In a pipe inspection crawler, each side's wheels turn together. This gear carries the drive from the middle axle to an end axle, in a sealed, greased case.

- Datum: the gear's own axis. The two axle gears lie on opposite sides of it, each 64.5 mm away. They have module 1.5, 43 teeth, a 20° pressure angle and 6 mm faces.
- It turns on a flanged bronze bush with an outside diameter of 14.04 mm, which is pressed into it.
- The case leaves 11 mm between its walls and a radius of 35 mm.
- Worst load: 16 N·m passed from one axle to the other, in either direction.
- The crawler is close to its mass limit, so spare metal should go.
- 1,200 a year.

The centre distance settles the teeth: 2 × 64.5 / 1.5 − 43 = 43, so all three gears turn at one speed. The tip radius is 33.75 mm, 1.25 mm inside the case.

At 16 N·m each mesh carries 16 / 0.03225 ≈ 500 N. On a 6 mm face that is about 500 / (6 × 1.5 × 0.4) ≈ 140 MPa at the tooth root. An idler's teeth are bent both ways in every turn, so I choose 16MnCr5, hobbed and case-hardened, for a hard flank on a tough core.

Six 15 mm holes on a 19.5 mm radius take out about 50 g. They leave 3.4 mm under the tooth roots, 4.5 mm between holes and 5 mm round the bore. The bore is 14 mm, which gives the bush 0.04 mm of press, with a 0.5 mm lead-in on one side to start it straight.

The part in build123d (millimetres):

```python
"""Idler gear."""

import functools
import math
from build123d import *

CUT = Mode.SUBTRACT
UP = (0, 0, 1)
DOWN = (0, 0, -1)
LEFT = (1, 0, 0)
AFT = (0, 1, 0)
LEAD_IN = 0.5
GEAR_MODULE = 1.5
GEAR_TEETH = 43
GEAR_W = 6
GEAR_HOLES, GEAR_HOLE_D, GEAR_HOLE_R = 6, 15, 19.5
IDLER_BORE = 14


def facing(point, way, across=None):
    """A place at point whose z runs along way."""
    return Plane(point, across or (AFT if abs(way[0]) == 1 else LEFT), way).location


def circle_of(radius, count, start=45):
    return [(radius * math.cos(a), radius * math.sin(a)) for a in (math.radians(start + 360 * k / count) for k in range(count))]


def on_z(z, spots):
    return [(x, y, z) for x, y in spots]


def holes(points, way, diameter, depth, lead_in=0):
    """Holes into the face that looks along way."""
    with Locations(*[facing(p, way) for p in points]):
        Cylinder(diameter / 2, depth, align=(Align.CENTER, Align.CENTER, Align.MAX), mode=CUT)
        if lead_in:
            Cone(diameter / 2, diameter / 2 + lead_in, lead_in, align=(Align.CENTER, Align.CENTER, Align.MAX), mode=CUT)


def flank(module, teeth, shift, backlash):
    """(radius, half angle of the tooth) from root to tip of a 20 degree involute."""
    pitch, pressure = module * teeth / 2, math.radians(20)
    base, root, tip = pitch * math.cos(pressure), pitch - (1.25 - shift) * module, pitch + (1 + shift) * module
    involute = lambda angle: math.tan(angle) - angle
    half = (module * (math.pi / 2 + 2 * shift * math.tan(pressure)) - backlash) / (2 * pitch) + involute(pressure)
    low = root + 0.25 * module
    points = [(r, half - involute(math.acos(min(base / r, 1)))) for r in (low + (tip - low) * k / 4 for k in range(5))]
    return [(root, points[0][1] + 0.2 * module / root), *points]


@functools.cache
def gear_outline(module, teeth, backlash):
    """Spur teeth; one tooth is centred on +x."""
    side, step = flank(module, teeth, 0, backlash), 2 * math.pi / teeth
    at = lambda r, a: (r * math.cos(a), r * math.sin(a))
    edges = []
    for k in range(teeth):
        rising, falling = [at(r, k * step - a) for r, a in side], [at(r, k * step + a) for r, a in reversed(side)]
        edges += [Edge.make_line(*rising[:2]), Edge.make_three_point_arc(*rising[1::2]), Edge.make_three_point_arc(rising[-1], at(side[-1][0], k * step), falling[0])]
        edges += [Edge.make_three_point_arc(*falling[::2]), Edge.make_line(*falling[-2:]), Edge.make_line(falling[-1], at(side[0][0], (k + 1) * step - side[0][1]))]
    return Face(Wire(edges))


with BuildPart() as gear:
    extrude(gear_outline(GEAR_MODULE, GEAR_TEETH, 0.12), GEAR_W)
    holes([(0, 0, 0)], DOWN, IDLER_BORE, GEAR_W, LEAD_IN)
    holes(on_z(GEAR_W, circle_of(GEAR_HOLE_R, GEAR_HOLES, 30)), UP, GEAR_HOLE_D, GEAR_W)

result = gear.part
```
